This upright shaft links the two worm stages in a welding carriage's travel gearbox. Heights are from the slow wheel's axis.

- **Slow wheel:** 25 teeth, module 1.25, bronze, its axis 23.18 mm from the shaft's. The shaft drives it by a single right-hand start.
- **Fast wheel:** 10 mm bore, 18 mm long, toothed end down, resting at +22.5. A 3 mm cross pin passes through it 13 mm above that end.
- **Bearings:** two 698 (8 × 19 × 6). The lower one's upper face is at −19.5, the upper one's lower face at +44.9.

The upper bearing is fixed in the lid, which closes the box last. No pressing force may pass through a bearing's balls.

The shaft turns at up to 140 r/min either way. When the drive wheels slip, the slow wheel pushes it along its axis with 120 N. It runs in grease. Two hundred a year.

Worm and shaft are one piece of C45, turned from bar. This saves a joint and keeps the thread true to the journals. The worm is hardened and polished because it slides on bronze all its life; the journals are ground in line.

With the wheel's pitch radius of 15.68 mm, the centre distance leaves a 15 mm pitch diameter. The thread is 22 mm long, and both ends are chamfered to below the root so that it ends blunt.

The two journals differ because of the assembly. The lower one is a full 8 mm, for a bearing pressed on at the bench. The upper one is 7.98 mm, so the lid's bearing slides on.

An 11 mm neck rests on the lower bearing and takes the thrust downwards. Upwards, a shoulder meets the upper bearing after 0.2 mm of play, so closing the lid can't squeeze the bearings. Above the worm, a neck of the same diameter ends at +22.5 as the fast wheel's seat, above which the shaft is 9.96 mm.

The model, in build123d:

```python
"""Worm shaft."""

from math import acos, atan, cos, degrees, pi, radians, sin, tan
from typing import NamedTuple
from build123d import *

X, Y, Z = Vector(1, 0, 0), Vector(0, 1, 0), Vector(0, 0, 1)
PITCH = {2: 0.4, 2.5: 0.45, 3: 0.5, 4: 0.7, 5: 0.8, 6: 1, 8: 1.25, 10: 1, 16: 1}  # M10 and M16 are fine
DRILL_POINT = 140
LEAD_IN = 0.4
PRESSURE_ANGLE, WORM_NECK_R = 20, 5.5


class Bore(NamedTuple):
    """A hole from its mouth along way. kind: drill, flat (with a flat floor), tap (depth of thread), ream, or seat (flat floor, bored to size).
    head: diameter and depth of a counterbore. sink: diameter of a 90 degree countersink."""

    at: tuple
    way: Vector
    d: float
    depth: float
    kind: str = "drill"
    through: bool = False
    head: tuple = None
    sink: float = 0

    @property
    def core(self):
        """Diameter and depth of the drilled hole."""
        if self.kind == "tap":
            return round(self.d - PITCH[self.d], 2), self.depth + (0 if self.through else 2 * PITCH[self.d])
        if self.kind == "ream":
            return round(self.d - 0.2, 1), self.depth + (0 if self.through else 0.8)
        return self.d, self.depth

    @property
    def mouth(self):
        return self.sink or (self.d + 2 * LEAD_IN if self.kind in ("ream", "seat") else 0)


class Teeth(NamedTuple):
    """Involute teeth about Z from z = 0 to width, one of them on +X at half the width."""

    module: float
    count: int
    width: float
    shift: float = 0
    helix: float = 0
    backlash: float = 0.1

    @property
    def pitch_r(self):
        return self.module * self.count / 2 / cos(radians(self.helix))

    @property
    def tip_r(self):
        return self.pitch_r + self.module * (1 + self.shift)

    @property
    def lead(self):
        return 2 * pi * self.pitch_r / tan(radians(self.helix))


class Worm(NamedTuple):
    """A single right-hand start about Z, with a groove on +X at z = 0."""

    module: float
    d: float
    length: float
    backlash: float = 0.06

    @property
    def lead(self):
        return pi * self.module

    @property
    def angle(self):
        return degrees(atan(self.module / self.d))

    @property
    def tip_r(self):
        return self.d / 2 + self.module

    @property
    def root_r(self):
        return self.d / 2 - 1.25 * self.module

    @property
    def rim(self):
        """The blank's profile; both ends are chamfered to below the root, so the thread ends blunt."""
        half, cut = self.length / 2, self.tip_r - WORM_NECK_R
        return [(WORM_NECK_R, -half), (self.tip_r, cut - half), (self.tip_r, half - cut), (WORM_NECK_R, half)]

    def gap(self, r):
        return self.lead / 2 + self.backlash + 2 * (r - self.d / 2) * tan(radians(PRESSURE_ANGLE))


def place(at=(0, 0, 0), z=Z, x=None):
    return Plane(origin=at, z_dir=z, x_dir=x if x is not None else (Y if abs(Vector(z).X) > 0.9 else X)).location


FAST_WORM, SLOW_WORM = Worm(1, 14, 18), Worm(1.25, 15, 22)
FAST_WHEEL = Teeth(FAST_WORM.module, 30, 8, helix=FAST_WORM.angle)
OUTPUT_Z = 51.5
MOTOR_Z = 78
B698 = (8, 19, 6)
GEARBOX_Z = (23, 96)
ROOM_FLOOR = 32
GASKET_T = 0.5
GASKET_SQUEEZE = 0.1
LID_Z = GEARBOX_Z[1] + GASKET_T - GASKET_SQUEEZE
WHEEL_SEAT_Z, WORM_TOP, WORM_FOOT = MOTOR_Z - FAST_WHEEL.width / 2 - OUTPUT_Z, LID_Z - OUTPUT_Z, ROOM_FLOOR - OUTPUT_Z
TOP_JOURNAL_R = B698[0] / 2 - 0.01
WORM_SHAFT_PROFILE = [
    (0, WORM_FOOT - 5.5), (3.6, WORM_FOOT - 5.5), (4, WORM_FOOT - 5.1), (4, WORM_FOOT), (WORM_NECK_R, WORM_FOOT), *SLOW_WORM.rim,
    (WORM_NECK_R, WHEEL_SEAT_Z), (4.98, WHEEL_SEAT_Z), (4.98, WORM_TOP - 0.5), (4.68, WORM_TOP - 0.2), (TOP_JOURNAL_R, WORM_TOP - 0.2),
    (TOP_JOURNAL_R, WORM_TOP + 5.1), (3.6, WORM_TOP + 5.5), (0, WORM_TOP + 5.5)]
HUB_L = 10


def cross_pin(z, across, d):
    """A reamed hole for a grooved pin, along Y through a round of that diameter."""
    return Bore((0, across / 2, z), -Y, d, across, "ream", True, sink=d)


FAST_WHEEL_PIN = cross_pin(FAST_WHEEL.width + HUB_L / 2, 18, 3)
WORM_SHAFT_PIN = cross_pin(WHEEL_SEAT_Z + FAST_WHEEL_PIN.at[2], 10, 3)


def corners(points):
    """For each corner of an outline: where its arc starts, its middle, where it ends, and its radius (negative if it turns right)."""
    out = []
    for before, here, after in zip(points[-1:] + points[:-1], points, points[1:] + points[:1]):
        p, r = Vector(*here[:2]), here[2] if len(here) > 2 else 0
        u, v = (Vector(*before[:2]) - p).normalized(), (Vector(*after[:2]) - p).normalized()
        half = acos(max(-1, min(1, u.dot(v)))) / 2
        if r and half < pi / 2 - 1e-6:
            out.append((p + u * (r / tan(half)), p + (u + v).normalized() * (r / sin(half) - r), p + v * (r / tan(half)), r if v.cross(u).Z > 0
                        else -r))
        else:
            out.append((p, p, p, 0))
    return out


def outline(points):
    """The face inside an outline, on the XY plane and looking up."""
    if sum(a[0] * b[1] - a[1] * b[0] for a, b in zip(points, points[1:] + points[:1])) < 0:
        points = points[::-1]
    turns, edges = corners(points), []
    for (start, middle, end, r), following in zip(turns, turns[1:] + turns[:1]):
        if r:
            edges.append(Edge.make_three_point_arc(start, middle, end))
        if (following[0] - end).length > 1e-6:
            edges.append(Edge.make_line(end, following[0]))
    return Face(Wire(edges))


def turned(profile):
    with BuildPart() as p:
        revolve(outline(profile).moved(Plane.XZ.location), Axis.Z)
    return p.part


def drill(bores):
    """Cuts the holes from the piece that is being built."""
    holes = []
    for b in bores:
        core, deep = b.core
        top = b.head[1] if b.head else 0
        profile = [(0, -0.01), *([(b.head[0] / 2, -0.01), (b.head[0] / 2, top), (b.d / 2, top)] if b.head else
                                 [(b.mouth / 2 + 0.01, -0.01), (b.d / 2, (b.mouth - b.d) / 2)] if b.mouth > b.d else [(b.d / 2, -0.01)])]
        if b.through or b.kind in ("seat", "flat"):
            profile += [(b.d / 2, b.depth + 0.01 * b.through), (0, b.depth + 0.01 * b.through)]
        else:
            profile += [(b.d / 2, b.depth), *([(core / 2, b.depth), (core / 2, deep)] if core < b.d else []),
                        (0, deep + core / 2 / tan(radians(DRILL_POINT / 2)))]
        holes.append(turned(profile).moved(place(b.at, b.way)))
    if holes:
        add(holes, mode=Mode.SUBTRACT)


def helical_groove(section, r, lead, first, last):
    """One solid for each turn of a right-hand groove whose section, of (radius, z), lies on +X at z = 0."""
    turn = Solid.sweep(outline(section).moved(Plane.XZ.location), Wire([Edge.make_helix(lead, lead, r)]), is_frenet=True)
    return [turn.moved(Pos(0, 0, k * lead)) for k in range(first, last)]


def worm_groove(worm):
    out, turns = worm.tip_r + 0.15, int(worm.length / 2 / worm.lead) + 2
    section = [(worm.root_r, -worm.gap(worm.root_r) / 2), (out, -worm.gap(out) / 2), (out, worm.gap(out) / 2),
               (worm.root_r, worm.gap(worm.root_r) / 2)]
    return helical_groove(section, worm.d / 2, worm.lead, -turns, turns)


with BuildPart() as p:
    add(turned(WORM_SHAFT_PROFILE))
    add(worm_groove(SLOW_WORM), mode=Mode.SUBTRACT)
    drill([WORM_SHAFT_PIN])

result = p.part
```
